Small gear for the motor of a toy quadcopter's rotor. Measure heights from the tip of the motor's shaft, which points down.

The shaft is 1.0 mm in diameter with a straight knurl 1.06 mm across, and the motor's end face is 4.0 mm above the tip. The gear to be driven is of acetal and has 82 teeth, module 0.3, 20° pressure angle, a profile shift of −0.3 and a face from 0.9 to 2.5 mm above the tip. It can rise from there by 0.3 mm. Its centre is 14.12 mm away.

At full power the motor gives 0.93 mN·m at 30,000 rpm. A blocked rotor raises that to 3.0 mN·m for 0.2 s. Grit from lawns gets in, and the gears run dry. Each aircraft uses four, so 800,000 a year.

Centres of 14.12 mm at module 0.3 leave room for 94 teeth in all, so this gear has 12. Unshifted, 12 teeth at 20° would be undercut; a shift of +0.3 avoids that and matches the big gear's −0.3. The teeth are thinned by 0.03 mm for backlash.

A blocked rotor puts 3.0 / 1.8 = 1.7 N on a tooth, or about 12 MPa over the 1.6 mm face. Moulded PA6 bears that, and runs dry against another plastic.

The gear is 3.2 mm long, twice the mating face. It covers the big gear's float and gives the press fit more length, yet stops 0.8 mm short of the motor.

The bore is 0.99 mm, 0.07 mm under the knurl, with a lead-in at the top. It goes right through, so a flat anvil can press the gear on until it is flush with the shaft's tip. All the teeth lie in one mould half, so no parting line crosses them.

The part in CadQuery (millimetres):

```python
"""Pinion. Pressed on with a flat anvil until it is flush with the end of the motor's shaft, which lies at z = -5.2."""

import math
import cadquery as cq

MODULE = 0.3
PINION_TEETH = 12
SHIFT = 0.3
MOTOR_SHAFT = 1
PINION_Z = (-5.2, -2)
LEAD = 0.2


def spur(plane, teeth, shift):
    """Involute teeth of 20 degrees, thinned by 0.03 for backlash; one tooth points along x."""
    pitch, pressure = MODULE * teeth / 2, math.radians(20)
    base, root, tip = pitch * math.cos(pressure), pitch + MODULE * (shift - 1.25), pitch + MODULE * (shift + 1)
    thick = MODULE * (math.pi / 2 + 2 * shift * math.tan(pressure)) - 0.03

    def flank(r, way, k):
        roll = math.acos(min(base / r, 1))
        angle = 2 * math.pi * k / teeth + way * (thick / 2 / pitch + math.tan(pressure) - pressure - math.tan(roll) + roll)
        return r * math.cos(angle), r * math.sin(angle)

    middle = (max(base, root) + tip) / 2
    profile = plane.moveTo(*flank(root, -1, 0))
    for k in range(teeth):
        profile = (
            profile.threePointArc(flank(middle, -1, k), flank(tip, -1, k))
            .lineTo(*flank(tip, 1, k))
            .threePointArc(flank(middle, 1, k), flank(root, 1, k))
            .lineTo(*flank(root, -1, k + 1))
        )
    return profile.close()


pinion = spur(cq.Workplane("XY", origin=(0, 0, PINION_Z[0])), PINION_TEETH, SHIFT).extrude(PINION_Z[1] - PINION_Z[0])

# Straight hole with a lead-in at the mouth.
bore = MOTOR_SHAFT - 0.01
result = pinion.faces(">Z").workplane(origin=(0, 0, 0)).cskHole(bore, bore + 2 * LEAD, 90)
```
